This cross wall of a cargo drone's pod carries the front legs, the front of the central beam and the rear of the battery tray. It leans back 23°.

Datum: centre line; x across, y up the wall.

- Belly: meets the wall at y = 14, 49° from its plane. 23 rivets, 19 mm forward of that line, at x = 0, ±50, ±100, ±150, ±200, ±301, ±400, ±450, ±475, ±500, ±525 and ±550; those at ±301 also hold the rails under the belly.
- Side skins: from x = ±630 at the belly to the centre at y = 819, 73° from its plane. Eight rivets a side, 405 to 945 mm down the edge from the apex.
- Leg bolts, M8: (±565, 38), (±454, 161), (±343, 283), each set backed by a 5 mm plate with rivets at (±364, 322), (±405, 268), (±505, 32).
- Beam bolts, M6: (±39, 670), (±39, 709).
- Tray: seven rivets, y = 50, 45 mm apart.
- Cables pass through the middle.
- Hard landing: 1,665 N upward on each foot, at (±1,045, −494).
- 20 a year.

Because the wall leans, a foot load of 1,665 N has 1,665 × sin 23° = 650 N square to the sheet. Over bolts 330 mm apart it levers up to about 2.1 kN of pull at the lowest one. A flat sheet is weak that way, so the load has to reach a flange quickly.

I use 3 mm 5052-H32, which bends at a radius of its own thickness. The belly flange runs out to x = ±560, almost to the lowest leg bolt, which sits only 21 mm above the bend. The side flanges come down to the same corner. Both are 26 mm wide, and extra belly rivets stand close together near the legs.

A tapered window with 30 mm corner radii, 880 mm wide at the bottom and 240 mm at the top, saves weight and lets the cables through. What remains is a frame along the skins and a head for the beam's bolts. The blank is laser-cut and flanged on the brake. Rivet holes are drilled afterwards in the pod's jig, so that they meet the skin's.

The model, in FreeCAD:

```python
"""Front bulkhead."""

import math
import FreeCAD as App
import Part
from FreeCAD import Vector

nose_y, nose_z, pod_pitch = -1310, 132, 18
pod_length, corner_station, pod_half_width = 3775, 1040, 635
apex_station, apex_height = 1575, 610
skin_t = 0.5
strip_t = 1.5
frame_t = 2
web_t = 3
rivet_hole = 3.3
shoulder_line = 30
clearance = {3: 3.4, 3.5: 3.8, 4: 4.5, 5: 5.5, 6: 6.6, 8: 8.5, 12: 12.5}  # holes for screws
leg_below = 17  # leg_below: from the belly to the tube's end
front_leg_x = (600, 1045)
spigot_flat = 14
front_spigot_bolts = (70, 235, 400)
leg_doubler_t = 5
leg_doubler_rivet_points = [(364, 322), (405, 268), (505, 32)]
front_web_back, front_web_top, front_window = 13, 62, [(-440, 85), (440, 85), (120, 540), (-120, 540)]
front_foot_half = 560  # the bulkhead's foot runs out to the leg spigots
spine_bolt_x = 39
tray_h = 12
deck_size = (580, 480)
deck_lap = 22
rail_leg = 20
rail_wall = 1.5

X, Y, Z = Vector(1, 0, 0), Vector(0, 1, 0), Vector(0, 0, 1)


def tan(degrees):
    return math.tan(math.radians(degrees))


def plane(origin, x_dir, z_dir):
    return App.Placement(origin, App.Rotation(x_dir, z_dir.cross(x_dir), z_dir, "ZXY"))


def on(place, x=0, y=0, z=0, turn=App.Rotation()):
    """A place given in another place's coordinates."""
    return place * App.Placement(Vector(x, y, z), turn)


def under(place, x=0, y=0, z=0):
    """The same, facing the other way."""
    return on(place, x, y, z, App.Rotation(X, 180))


def across(v):
    """The same point or direction on the aircraft's other side."""
    return Vector(-v.x, v.y, v.z)


def twin(place):
    """Where the mirror image of a piece stands; the piece is mirrored about its own YZ plane."""
    x_dir, z_dir = place.Rotation.multVec(X), place.Rotation.multVec(Z)
    return plane(across(place.Base), across(x_dir) * -1, across(z_dir))


def both(spots):
    return [*spots, *map(twin, spots)]


def facet(a, b, c):
    return plane(a, b - a, (b - a).cross(c - a))


def flat(place, point):
    p = place.inverse().multVec(point)
    return p.x, p.y


def pierce(point, way, place):
    """Where a line meets a plane."""
    normal = place.Rotation.multVec(Z)
    return point + way * ((place.Base - point).dot(normal) / way.dot(normal))


POD = App.Placement(Vector(0, nose_y, nose_z), App.Rotation(X, pod_pitch))
tail, apex, corner = (on(POD, *p).Base for p in (
    (0, pod_length, 0), (0, apex_station, apex_height), (pod_half_width, corner_station, 0)))
SIDE = facet(corner, tail, apex)
BELLY = under(POD)
strip_depth = skin_t + strip_t

shoulder = facet(apex, corner, tail)
SHOULDER = facet(Vector(0, corner.y, corner.z), corner, apex)
FRONT_WEB = on(SHOULDER, z=-front_web_back - web_t)
TRAY = on(POD, 0, 0, tray_h)


def shoulder_rivet(s):
    return on(shoulder, s, shoulder_line)


def web_point(web, x, level, z=0):
    """The point of a bulkhead at that x which lies in the plane `level`."""
    return pierce(on(web, x, 0, z).Base, web.Rotation.multVec(Y), level)


def level(z):
    return App.Placement(Vector(0, 0, z), App.Rotation())


# The right leg lies along the bulkhead and ends on the ground.
leg_offset = web_t + spigot_flat
leg_top = web_point(FRONT_WEB, front_leg_x[0], BELLY, leg_offset)
leg_foot = web_point(FRONT_WEB, front_leg_x[1], level(0), leg_offset)
up = (leg_top - leg_foot).normalize()
spigot = plane(leg_top - up * leg_below, FRONT_WEB.Rotation.multVec(Z * -1), up)
web_bolts = [on(spigot, spigot_flat + web_t + leg_doubler_t, 0, z, App.Rotation(Y, 90)) for z in front_spigot_bolts]

at_leg = (925, 945)  # shoulder rivets that pass the front legs' pull into the side
on_web = (405, 505, 605, 705, 805, 905, *at_leg)
shoulder_web_rivets = both([shoulder_rivet(s) for s in on_web])
rail_x, rail_from = (deck_size[0] + deck_lap) / 2, corner_station + 2
rail_rivets = both([under(POD, rail_x, rail_from, -rail_wall)])
corner_rivets = both([under(POD, x, rail_from) for x in (450, 475, 525, 550)])  # they pass the front legs' pull on the bulkhead into the belly
pack_rivets = both([under(POD, x, rail_from) for x in (50, 150)])  # the same for the battery tray's pull
front_foot_rivets = [under(POD, x, rail_from) for x in range(-500, 501, 100) if abs(abs(x) - rail_x) > rail_leg] + corner_rivets + pack_rivets
leg_doubler_rivets = both([on(FRONT_WEB, x, y, web_t) for x, y in leg_doubler_rivet_points])
tray_tab_rivets = [App.Placement(web_point(FRONT_WEB, x, on(TRAY, z=18), web_t + frame_t), FRONT_WEB.Rotation)
                   for x in range(-135, 136, 45)]
spine_end_bolts = both([App.Placement(web_point(FRONT_WEB, spine_bolt_x, level(z), web_t), FRONT_WEB.Rotation)
                        for z in (1064, 1100)])


def holes(place, spots, d, depth=6):
    """Holes for the fasteners at `spots`, in the piece that stands at `place`."""
    drills = []
    for spot in spots:
        at = place.inverse() * spot
        drills.append(Part.makeCylinder(d / 2, depth + 0.5, at.multVec(Z * 0.5), at.Rotation.multVec(Z * -1)))
    return drills


def prism(points, t):
    corners = [Vector(x, y, 0) for x, y in points]
    return Part.Face(Part.makePolygon(corners + corners[:1])).extrude(Z * t)


def meet(one, other):
    """Where two lines cross; a line is (outward direction x, y, distance from the origin, ...)."""
    det = one[0] * other[1] - one[1] * other[0]
    return (one[2] * other[1] - one[1] * other[2]) / det, (one[0] * other[2] - one[2] * other[0]) / det


def at_x(line, x):
    return meet(line, (1, 0, x))


def at_y(line, y):
    return meet(line, (0, 1, y))


def bend_line(place, wall, t, way):
    """Where a sheet must start to bend up (way 1) or down (-1) to lie against `wall`, and by how much."""
    local = place.inverse() * wall
    point, normal = local.Base, local.Rotation.multVec(Z)
    slope, angle = math.hypot(normal.x, normal.y), math.degrees(math.acos(-way * normal.z))
    distance = (normal.dot(point) - normal.z * t * (way < 0)) / slope - 2 * t * tan(angle / 2)
    return normal.x / slope, normal.y / slope, distance, way * angle


def fold(a, b, angle, t, flange):
    """A bend along a-b and the flange left of it, of that width."""
    start, end, length = Vector(*a, 0), Vector(*b, 0), math.dist(a, b)
    edge, centre = plane(start, end - start, Z), 2 * t if angle > 0 else -t
    cut = Part.Face(Part.makePolygon([start, end, end + Z * t, start + Z * t, start]))
    bend = cut.revolve(start + Z * centre, (end - start) * math.copysign(1, angle), abs(angle))
    leaf = Part.makeBox(length, flange, t)
    leaf.Placement = on(on(edge, z=centre, turn=App.Rotation(X, angle)), z=-centre)
    return [bend, leaf]


def fold_pair(a, b, angle, t, flange):
    """The same flange on the right and on the left."""
    return fold(a, b, angle, t, flange) + fold((-b[0], b[1]), (-a[0], a[1]), angle, t, flange)


def symmetric(half):
    return [*half, *[(-x, y) for x, y in half[::-1] if x]]


side = bend_line(FRONT_WEB, on(SIDE, z=-strip_depth), web_t, -1)
foot = bend_line(FRONT_WEB, on(BELLY, z=-skin_t), web_t, 1)
top, bottom = flat(FRONT_WEB, apex)[1] - front_web_top, at_x(foot, 0)[1]
upper, lower = (flat(FRONT_WEB, shoulder_rivet(s).Base)[1] for s in (on_web[0] - 55, on_web[-1] + 25))

part = prism(symmetric([at_y(side, top), at_y(side, bottom + 32), (front_leg_x[0] - 34, bottom)]), web_t)
flanges = fold_pair(at_y(side, upper), at_y(side, lower), side[3], web_t, 26)
flanges += fold((front_foot_half, bottom), (-front_foot_half, bottom), foot[3], web_t, 26)
part = part.multiFuse(flanges).removeSplitter()

window = prism(front_window, web_t)
window = window.makeFillet(30, [e for e in window.Edges if e.BoundBox.ZLength > web_t / 2])
part = part.cut(window)

part = part.cut(holes(FRONT_WEB, shoulder_web_rivets + front_foot_rivets + rail_rivets + tray_tab_rivets + leg_doubler_rivets, rivet_hole))
part = part.cut(holes(FRONT_WEB, both(web_bolts), clearance[8], leg_doubler_t + web_t + 1))
part = part.cut(holes(FRONT_WEB, spine_end_bolts, clearance[6]))

result = part
Part.show(result)
```
